- A fixed wall between two air pistons on one stem. It keeps the upper chamber's air, up to 6.2 bar, off the lower piston's back, which is vented.
- Datum: a shoulder in the cylinder, where the bore steps from 32.1 mm below to 33.5 mm above.
- Upper piston's underside: 5.8 mm above the datum when shut. Both pistons rise 0.8 mm.
- A 7.84 mm rod passes through the middle. It carries its own O-ring, sized for an 8.2 mm bore, in a groove at 0.8 to 2.8 mm when shut.
- A 1.5 mm cross hole in the rod, centred at 4.7 mm, must feed the chamber above.
- The rod is pushed in from below, O-ring fitted.
- FKM O-rings of 30 x 1.5 mm are in stock.
- Up to 120 °C at work, and 200 °C when the valve is baked, with the air on. 3,000 a year.

Air pushes this wall only downward: 829 mm² × 0.62 MPa = 514 N. It can simply lie on the shoulder, with no screw or ring. The outer O-ring's friction keeps it there against the drag of the much smaller rod seal.

It is a 6061-T6 disc, turned and anodised, 33.42 mm across and 5 mm thick. That leaves 0.8 mm under the upper piston. On the shoulder it bears on 37 mm², 14.0 MPa.

A groove at mid-height takes the stocked 30 mm O-ring. Its floor is 1.27 mm from the cylinder's bore, a squeeze of 15%.

The 8.2 mm hole does three jobs along its length. A 0.7 mm chamfer below leads the rod's O-ring in. The smooth part, from 0.7 to 3.6 mm, covers the ring's groove over the whole stroke. Above that a 1.4 mm flare gives the cross hole an open way into the chamber.

The model, in OpenSCAD:

```openscad
// Divider.

$fn = 96;

EDGE = 0.3;  // broken edges
LEAD = 0.7;  // lead-in for the rod's O-ring
PLAY = 0.08;
ROD_BORE = 8.2;
UP_BORE = 33.5;
DIVIDER_T = 5;
FUNNEL = 1.4;
GROOVE_W = 2;
GLAND_DEPTH = 1.27;

module groove(inner, outer, z0, z1) {
    rotate_extrude()
        translate([inner / 2, z0])
            square([(outer - inner) / 2, z1 - z0]);
}

module seal_groove(sealed_bore, z) {
    groove(sealed_bore - 2 * GLAND_DEPTH, sealed_bore, z - GROOVE_W / 2, z + GROOVE_W / 2);
}

module divider() {
    r = (UP_BORE - PLAY) / 2;
    bore_r = ROD_BORE / 2;

    difference() {
        rotate_extrude()
            polygon([
                [bore_r + LEAD, 0],
                [r - EDGE, 0],
                [r, EDGE],
                [r, DIVIDER_T - EDGE],
                [r - EDGE, DIVIDER_T],
                [bore_r + FUNNEL, DIVIDER_T],
                [bore_r, DIVIDER_T - FUNNEL],
                [bore_r, LEAD]
            ]);
        seal_groove(UP_BORE, DIVIDER_T / 2);
    }
}

divider();
```
